A titrator's valve turns 90 degrees between filling and dosing, in 1.5 s. This part tells two optical switches which place it has reached.

- Datum: valve axis, z = 0 on the top of the turning hub.
- Hub: 22 mm across, with M2.5 threads 7.5 mm either side of the axis. An 8 mm shaft rises through the middle.
- Switches: fixed, 90 degrees apart, slots centred 35 mm from the axis. Each slot is 5 mm wide radially, open at the top at z = -18, with its floor at z = -25.5.
- A switch should report its place only within about ±7 degrees.
- A fixed plate lies 6 mm above the hub, and screw heads must fit under it.
- Acid vapour is possible.
- Quantity: 1,500 a year.

The switches lie well below the hub's top, so the part is a flat disc with one arm whose end is bent down into the slots.

Stainless 304 resists the vapour without plating. It is laser-cut from 1 mm sheet and needs one bend.

The 22 mm disc matches the hub. An 8.4 mm hole clears the shaft, and two 2.9 mm holes take M2.5 screws. At 1 mm thick it leaves 5 mm for their heads under the plate.

The bent end stands at a radius of 35 mm with 2 mm free on each side in the slot. It reaches z = -24.8: 6.8 mm into the slot and 0.7 above its floor.

The arm is 8 mm wide. At 35 mm from the axis that covers ±6.6 degrees, which sets how closely the switch confirms the place.

The part in FreeCAD (millimetres):

```python
"""Valve vane."""

import math
import FreeCAD as App
import Part
from FreeCAD import Vector

VALVE_SHAFT_D = 8
HUB_D = 22
VANE_T, VANE_R, VANE_W, VANE_DROP, VANE_SCREW_R = 1, 35, 8, 24.8, 7.5


def bored(d, z0, z1, at=((0, 0),)):
    """Straight holes from z0 to z1."""
    return [Part.makeCylinder(d / 2, abs(z1 - z0), Vector(x, y, min(z0, z1))) for x, y in at]


def folded(length, drop, y, t, r):
    """Section of a sheet t thick, with inside radius r at its bend."""
    inner, outer = length - t / 2, length + t / 2
    centre = Vector(inner - r, y, -r)
    diagonal = Vector(math.sqrt(0.5), 0, math.sqrt(0.5))

    start_low, start_high = Vector(0, y, 0), Vector(0, y, t)
    bend_low, bend_high = Vector(centre.x, y, 0), Vector(centre.x, y, t)
    bend_inner, bend_outer = Vector(inner, y, -r), Vector(outer, y, -r)
    end_inner, end_outer = Vector(inner, y, -drop), Vector(outer, y, -drop)

    edges = [
        Part.LineSegment(start_low, bend_low).toShape(),
        Part.Arc(bend_low, centre + diagonal * r, bend_inner).toShape(),
        Part.LineSegment(bend_inner, end_inner).toShape(),
        Part.LineSegment(end_inner, end_outer).toShape(),
        Part.LineSegment(end_outer, bend_outer).toShape(),
        Part.Arc(bend_outer, centre + diagonal * (r + t), bend_high).toShape(),
        Part.LineSegment(bend_high, start_high).toShape(),
        Part.LineSegment(start_high, start_low).toShape(),
    ]
    return Part.Face(Part.Wire(edges))


VANE_SCREWS = [(0, -VANE_SCREW_R), (0, VANE_SCREW_R)]

vane = folded(VANE_R, VANE_DROP, -VANE_W / 2, VANE_T, VANE_T).extrude(Vector(0, VANE_W, 0))
vane = vane.fuse(Part.makeCylinder(HUB_D / 2, VANE_T)).removeSplitter()
vane = vane.cut(bored(VALVE_SHAFT_D + 0.4, 0, VANE_T) + bored(2.9, 0, VANE_T, VANE_SCREWS))

result = vane.removeSplitter()
Part.show(result)
```
